A pressure vessel for one filter cartridge in a water purifier; 80,000 a year. Datum: its seat on the manifold, z = 0, on its axis; sizes in mm.

- Manifold: two 16 glands over 12.3 bores, centre (outlet) and y = 24 (inlet), O-rings 11.5 x 2.5 lying 2 to 5.3 down. Screws 3.5 x 13 from below at (±33, 6), through 2.5 thick seats with their tops at z = −6.
- Cartridge: 248 to 254 long, up to 72 across, core 28; flows from outside to core.
- Cap: stops at z = 260, with a sealing edge at z = 267. Trapezoidal thread 86 x 4, 1.6 deep, ending 28 under the stop; above it an 85 x 3 O-ring on an 86.5 land, 5 to 9 under the stop.
- Deck, z = 253 to 256: 100.6 hole with slots 4.6 wide, out to radius 53.8, at 30°, 150°, 210°, 330°. Takes the cap's 18 N m.
- Water 0.4 MPa, 38 °C; test 1.2 MPa.
- The moulder has no unscrewing cores.

Years of mains pressure call for a material that creeps little: PP with 30% glass. The barrel is 4 mm thick with a domed floor. The thinnest wall round the cartridge and cap, at the foot of the mouth, sees 1.2 x 45.8 / 3.6 = 15 MPa at test.

The body is moulded with a plain neck and its thread is chased on a lathe, for want of unscrewing cores. About three turns carry the cap's 7.9 kN. The 91.6 mm mouth squeezes the cap's O-ring by 15%.

A knife ring at z = 20 leaves 247 mm to the cap's edge, so even a 248 mm cartridge is bitten at both ends. Six tapered fins, 27.4 mm across, centre its core.

Below are two 12 mm spigots with 7.5 mm bores. A 15.6 x 2 mm step on each backs the O-ring if pressure lifts the housing. The gate sits where the outlet is drilled, so the drill removes it. Four lugs on the rim hand the cap's torque to the deck.

CAD program (CadQuery, mm):

```python
"""Filter housing."""

from math import radians, sin, tan
import cadquery as cq

DRAFT = 0.6
SLOPE = sin(radians(DRAFT))
PILOT = 2.8
BOSS_D = 7
BOSS_H = 12
DECK_Z = 321
RIM_Z = 328
RIM_D = 100
FILTER_Z = 68
SHELL, FLOOR_T, DOME_H, BORE_D = 4, 4.5, 25, 82.6
THREAD_D = 86
THREAD_PITCH = 4
THREAD_DEEP = 1.6
THREAD_PLAY = 0.2
FLANK = 15
TROUGH = 1.6
THREAD_START, TURNS, THREAD_END, NECK_L = 26.5, 3.5, 28, 32  # under the rim
THREAD_LEAD = 1.7  # a chamfer at each end of the housing's thread, so that it runs out in no feather edge
ROOT_D = THREAD_D - 2 * THREAD_DEEP
MAJOR_D, MINOR_D = THREAD_D + 2 * THREAD_PLAY, ROOT_D + 2 * THREAD_PLAY
MOUTH_D = 91.6
MOUTH_DEEP = 12
MOUTH_FLARE = 0.8
MOUTH_LEAD = 2
SPIGOT_D, SPIGOT_L, SPIGOT_BORE, SHOULDER_D, OFFSET = 12, 10, 7.5, 18, 24
STEP_D, STEP_L = 15.6, 2  # a step on each spigot enters the gland, and still backs the O-ring when the pressure lifts the housing
POST_X, POST_Y, POST_DROP = 33, 6, 6  # off centre, so that a housing fits one way only
LOCK, LOCK_ANGLES = (7, 4), (30, 150, 210, 330)  # lugs on the rim that hand the wrench's torque to the deck
SEAT_H = 20
KNIFE_D = 35
KNIFE_H = 3.5
KNIFE_TIP = 0.8
CORE_D = 28


def turned(*profile):
    return cq.Workplane("XZ").polyline(profile).close().revolve(360, (0, 0, 0), (0, 1, 0))


def peg(d, h, bore=0):
    """A drafted peg or ring on z = 0, with these sizes at its tip."""
    lean = abs(h) * SLOPE
    return turned((max(bore / 2 - lean, 0), 0), (d / 2 + lean, 0), (d / 2, h), (bore / 2, h))


def rib(length, width, h):
    """A drafted block on z = 0, with these sizes at its root."""
    return cq.Workplane("XY").rect(length, width).extrude(h, taper=DRAFT)


def thread_helix(d, tip, deep, z, turns):
    """The housing's groove for the cap's ridge: tip wide at the diameter d, rising from z below the datum (negative z is above it)."""
    r, root = d / 2, tip + 2 * deep * tan(radians(FLANK))
    path = cq.Workplane(obj=cq.Wire.makeHelix(THREAD_PITCH, THREAD_PITCH / 2, r))
    half_turn = (
        cq.Workplane("XZ")
        .polyline([(r - deep, -root / 2), (r, -tip / 2), (r, tip / 2), (r - deep, root / 2)])
        .close()
        .sweep(path, isFrenet=True)
    )
    return cq.Workplane("XY").newObject([
        half_turn.rotate((0, 0, 0), (0, 0, 1), 180 * k).translate((0, 0, k * THREAD_PITCH / 2 - z)).val()
        for k in range(round(2 * turns))
    ])


def knife_ring(h):
    """Bites into a cartridge's end, so that no water passes round it."""
    r, foot = KNIFE_D / 2, 1.2 + h * SLOPE
    neck = h - KNIFE_H
    return turned((r - foot, 0), (r + foot, 0), (r + 1.2, neck), (r + KNIFE_TIP / 2, h), (r - KNIFE_TIP / 2, h), (r - 1.2, neck))


def core_pilot(d, bore, h, taper):
    """A tube with six fins that gather a cartridge's core over the length taper and centre it."""
    r = CORE_D / 2 - 0.3
    fin = rib(2 * r - d + 2, 2, h).translate((r, 0, 0)).intersect(
        turned((0, 0), (r + abs(h - taper) * SLOPE, 0), (r, h - taper), (d / 2 - 0.5, h), (0, h))
    )
    pilot = peg(d, h, bore)
    for k in range(6):
        pilot = pilot.union(fin.rotate((0, 0, 0), (0, 0, 1), 60 * k))
    return pilot


def sump(top, wall):
    """A drafted cup with a domed floor: its room at wall = 0, its outside at wall = 1."""
    r, z, flat = BORE_D / 2 + wall * SHELL, (1 - wall) * FLOOR_T, SHOULDER_D / 2
    low = r - (top - DOME_H) * SLOPE
    return (
        cq.Workplane("XZ")
        .moveTo(0, z)
        .lineTo(flat, z)
        .ellipseArc(low - flat, DOME_H - z, 270, 359)
        .lineTo(r, top)
        .lineTo(0, top)
        .close()
        .revolve(360, (0, 0, 0), (0, 1, 0))
    )


def spigot():
    """Its end leads into the O-ring."""
    r = SPIGOT_D / 2
    return turned((0, 0), (r, 0), (r, 1.5 - SPIGOT_L), (r - 0.6, -SPIGOT_L), (0, -SPIGOT_L))


def housing(floor_z, seat):
    """With its outlet drilled and its neck still plain."""
    h, r = RIM_Z - floor_z, BORE_D / 2
    neck, top = MAJOR_D / 2 + SHELL, h - NECK_L - 5

    body = sump(top, 1).union(peg(SHOULDER_D, -SEAT_H / 2).translate((0, OFFSET, SEAT_H / 2)))
    for x in (-POST_X, POST_X):
        body = body.union(peg(BOSS_D, -SEAT_H / 2 - POST_DROP).translate((x, POST_Y, SEAT_H / 2)))
    body = body.cut(sump(top, 0))
    body = body.union(
        turned((r, top), (r + SHELL, top), (neck, h - NECK_L), (neck + 0.18, h - MOUTH_DEEP - 4), (RIM_D / 2 - 0.12, h - MOUTH_DEEP + 1), (RIM_D / 2, h - 1), (RIM_D / 2 - 0.8, h),
               (MOUTH_D / 2 - 0.3, h), (MOUTH_D / 2 - 0.45, h - MOUTH_DEEP + 0.3), (r + 0.27, h - MOUTH_DEEP + 0.3))
    )

    lug = rib(*LOCK, DECK_Z - RIM_Z).translate((RIM_D / 2, 0, h - 1))
    for angle in LOCK_ANGLES:
        body = body.union(lug.rotate((0, 0, 0), (0, 0, 1), angle))

    pilot_hole = peg(PILOT - 2 * BOSS_H * SLOPE, BOSS_H)
    for x in (-POST_X, POST_X):
        body = body.cut(pilot_hole.translate((x, POST_Y, -POST_DROP)))

    for part in seat:
        body = body.union(part.translate((0, 0, FLOOR_T)))

    for y in (0, OFFSET):
        body = body.union(spigot().translate((0, y, 0))).union(peg(STEP_D, -STEP_L).translate((0, y, 0)))
    body = body.cut(peg(SPIGOT_BORE - 0.3, -SPIGOT_L - SEAT_H / 2).translate((0, OFFSET, SEAT_H / 2)))
    bore = cq.Workplane("XY", origin=(0, 0, -SPIGOT_L)).circle(SPIGOT_BORE / 2).extrude(SPIGOT_L + FLOOR_T)
    return body.cut(bore)


def filter_blank():
    return housing(FILTER_Z, [knife_ring(SEAT_H - FLOOR_T), core_pilot(SPIGOT_D, SPIGOT_BORE + 0.8, SEAT_H - FLOOR_T + 17, 14)])


blank = filter_blank()
floor_z = FILTER_Z

mouth, major, minor = MOUTH_D / 2, MAJOR_D / 2 + 0.1, MINOR_D / 2
room = turned((0, 0), (mouth + MOUTH_FLARE, 0), (mouth, -MOUTH_LEAD), (mouth, -MOUTH_DEEP), (major, -MOUTH_DEEP), (minor, -MOUTH_DEEP - THREAD_LEAD),
              (minor, THREAD_LEAD - THREAD_END), (major, -THREAD_END), (major, -NECK_L), (0, -NECK_L))
groove = thread_helix(MAJOR_D, TROUGH, THREAD_DEEP + 0.2, THREAD_START + THREAD_PITCH - (RIM_Z - floor_z), TURNS + 1.5)

result = blank.cut(room.translate((0, 0, RIM_Z - floor_z))).cut(groove)
```
